Inside a tapping head's aluminium housing, an internal gear drives three planets on a fixed carrier. It turns with the housing.

Axial positions are from a shoulder in the housing, toward the open mouth.

- Housing bore 47.00 mm, wall 3 mm.
- A thrust washer lies against the gear's front face, at 16 mm, and turns with it.
- Planets: 18 teeth, module 0.5, 20 degrees, tip diameter 10 mm, on centres 16.5 mm from the axis. They run between 9.4 and 15.4 mm.
- The carrier inside is 40 mm across.
- The housing bore has a keyway along its length, 2 mm wide and 1.1 mm deep. It runs out into a groove at the shoulder, 49.5 mm across and 1.6 mm wide.
- Torque 10.5 N m, 167 N at each planet. The housing may warm by 60 K.
- Quantity 1,500 a year; greased.

Planets of 18 teeth on a 16.5 mm radius need 84 internal teeth. The root diameter is 43.25 mm, which clears the planets' tips by 0.125 mm. The tips stand at 41.2 mm, outside the 40 mm carrier. Tooth spaces are 0.04 mm wide of nominal for backlash.

The outside is 47.07 mm, a shrink fit of 0.07 mm. Heating the housing by 100 K opens it 0.108 mm, enough to drop the ring in. At 60 K in service the fit loses about 0.03 mm, so I add a 2 × 2 × 8 mm key next to the shoulder. It carries 10.5 N m / 23.5 mm = 447 N on 16 mm², or 28 MPa in shear. Its side stands 1 mm into the housing and bears there on 6.4 mm of its length, clear of the run-out groove: 70 MPa, where the housing's 6061-T6 yields at about 240 MPa.

The keyway leaves only 0.9 mm over the tooth roots. It therefore starts 7 mm from the front face, behind the planets' track, where the teeth carry nothing.

The blank is turned from 42CrMo4, the teeth are broached right through, and the ring is nitrided, which distorts a thin ring little.

The model, in CadQuery:

```python
"""Ring gear, from its front face; z points to the housing's shoulder, which lies at z = RING_W."""

import math
import cadquery as cq

BREAK = 0.3  # broken edges
SHRINK = 0.07
MODULE, PRESSURE_ANGLE, BACKLASH = 0.5, 20, 0.04
SUN_TEETH = 48
PLANET_TEETH = 18
RING_TEETH = SUN_TEETH + 2 * PLANET_TEETH
RING_TIP_D = 41.2
RING_W = 16
KEY_B, KEY_L, KEY_PLAY = 2, 8, 0.1  # key DIN 6885 B 2 x 2 x 8, behind the planets' track, where the ring's teeth carry nothing
BORE_D = 47
KEYWAY_R = BORE_D / 2 + KEY_B / 2 + KEY_PLAY
KEY_R = KEYWAY_R - KEY_PLAY - KEY_B


def gear(teeth, tip_d, root_d, thinner=BACKLASH):
    """Outline of an involute gear with a tooth on +x."""
    pitch_r, pressure = MODULE * teeth / 2, math.radians(PRESSURE_ANGLE)
    base_r = pitch_r * math.cos(pressure)
    tip_r, root_r = tip_d / 2, root_d / 2
    pitch_angle = 360 / teeth

    def polar(r, angle):
        return r * math.cos(angle), r * math.sin(angle)

    def flank(r, side, turn):
        roll = math.acos(min(1, base_r / r))
        half = (math.pi * MODULE / 2 - thinner) / (2 * pitch_r) + math.tan(pressure) - pressure - math.tan(roll) + roll
        return polar(r, math.radians(turn) + side * half)

    outline = cq.Workplane("XY").moveTo(*flank(root_r, -1, 0))
    for turn in [pitch_angle * i for i in range(teeth)]:
        outline = (
            outline
            .threePointArc(flank(pitch_r, -1, turn), flank(tip_r, -1, turn))
            .threePointArc(polar(tip_r, math.radians(turn)), flank(tip_r, 1, turn))
            .threePointArc(flank(pitch_r, 1, turn), flank(root_r, 1, turn))
            .threePointArc(
                polar(root_r, math.radians(turn + pitch_angle / 2)),
                flank(root_r, -1, turn + pitch_angle),
            )
        )
    return outline.close()


def ring_teeth():
    """The opening of the ring gear, with one of its teeth on +x."""
    return (
        gear(RING_TEETH, MODULE * (RING_TEETH + 2.5), RING_TIP_D, -BACKLASH)
        .extrude(RING_W)
        .rotate((0, 0, 0), (0, 0, 1), 180 / RING_TEETH)
    )


keyway = (
    cq.Workplane("YZ", origin=(KEY_R, 0, RING_W))
    .slot2D(2 * KEY_L + KEY_B, KEY_B, 90)
    .extrude(KEY_B)
)

result = (
    cq.Workplane("XY")
    .circle((BORE_D + SHRINK) / 2)
    .extrude(RING_W)
    .edges("%CIRCLE")
    .chamfer(BREAK)
    .cut(ring_teeth())
    .cut(keyway)
)
```
